A worm gearbox swings the arm of a printing machine through a crank and rod, half a turn at a time, up to 900 cycles an hour. The shaft through the gearbox carries the crank on one side and two switching cams on the other.

Distances in mm from the crank-side end of the gearbox's hub:
- Hub: 92 long, bore 25, for a key 8 x 7.
- Crank: S355 plate 19.05 thick, bore 25, from 15 to 34 outside the hub. It is never taken off.
- Rod: its middle plane is 49.5 outside; crank radius 57.5.
- Cams: bore 25, each 22 long with its own set screw, one after the other from the hub's far end. Their angles are set at assembly.
- Torque: 42 N m in normal work. If the arm is blocked in mid-swing the motor gives 5.1 x 40 x 0.66 = 135 N m, a rod force of 135 / 0.0575 = 2.35 kN.
- 200 a year.

Hub, crank and cams all have a 25 mm bore, so the shaft is one diameter, 24.98 mm, over its 170 mm. The only step is a collar of 34 mm diameter and 15 mm length. It stands between hub and crank, sets the crank's distance and stops the shaft from moving through the gearbox. On the far side the first cam holds it.

The crank stays on for good, so I weld it. That decides for S355, since a carbon steel such as C45 tends to crack beside the weld.

The keyway is 8 mm wide and 80 mm long, and ends 6 mm inside the hub. That end is the weakest section. With the arm blocked in mid-swing, bending gives 2.35 kN x 55.5 mm / 1,250 mm³ = 104 N/mm² and torsion 48, together about 134 N/mm², against a yield point of 345. Near a dead centre it can be more; to be tested.

It is turned from each end, keyed on the mill and blackened.

The model, in build123d:

```python
"""Crank shaft, along x. The hub's crank-side end is at x = 11, and the crank lies toward +x."""

from build123d import *

X, Y, Z = Vector(1, 0, 0), Vector(0, 1, 0), Vector(0, 0, 1)
CUT = Mode.SUBTRACT
PLATE_19 = 19.05
WORM_50 = dict(centres=50, worm=28, low=60, high=84, length=120, hub=92, face=43.5, bore=25, key=(8, 7, 4), spigot=70, circle=85, thread=8, flange=80)
ROD_X = 60.5
BALL_W = 21
WASHER_T = 5
CRANK_FACE = ROD_X - BALL_W / 2 - WASHER_T
LIFT_X = -35
CAM_L = 22
CAM_XS = [LIFT_X - WORM_50["hub"] / 2 - i * CAM_L for i in range(2)]


def spots(points, way=Z, frame=Location()):
    """A place at each point of the frame, with its z along way."""
    return [frame * Location(Plane(Vector(point), z_dir=way)) for point in points]


def boss(d, points, way, length, mode=Mode.ADD):
    with Locations(*spots(points, way)):
        Cylinder(d / 2, length, align=(Align.CENTER, Align.CENTER, Align.MIN), mode=mode)


def rounded(width, height, radius, points=((0, 0),)):
    """A sketch of rectangles with round corners, or of slots."""
    with BuildSketch(mode=Mode.PRIVATE) as sketch:
        with Locations(*points):
            if 2 * radius < min(width, height):
                RectangleRounded(width, height, radius)
            else:
                SlotOverall(max(width, height), min(width, height), rotation=90 * (height > width))
    return sketch.sketch


def prism(sketch, axis, span, mode=Mode.ADD):
    """Extrudes a sketch over a span of an axis. The sketch shows y and z for "X", x and z for "Y", x and y for "Z"."""
    plane, way = {"X": (Plane.YZ, X), "Y": (Plane.XZ, Y), "Z": (Plane.XY, Z)}[axis]
    extrude(Pos(way * min(span)) * (plane * sketch), max(span) - min(span), dir=way, mode=mode)


width, _, depth = WORM_50["key"]
bore, shoulder = WORM_50["bore"], LIFT_X + WORM_50["hub"] / 2
with BuildPart() as shaft:
    boss(bore - 0.02, [(CRANK_FACE, 0, 0)], -X, CRANK_FACE - CAM_XS[1] + CAM_L)
    chamfer(shaft.edges().filter_by(GeomType.CIRCLE), 1)
    boss(34, [(shoulder, 0, 0)], X, CRANK_FACE - PLATE_19 - shoulder)
    prism(rounded(80, width, width, [(LIFT_X, 0)]), "Z", (bore / 2 - depth, bore), CUT)  # keyed shaft 25

result = shaft.part
```
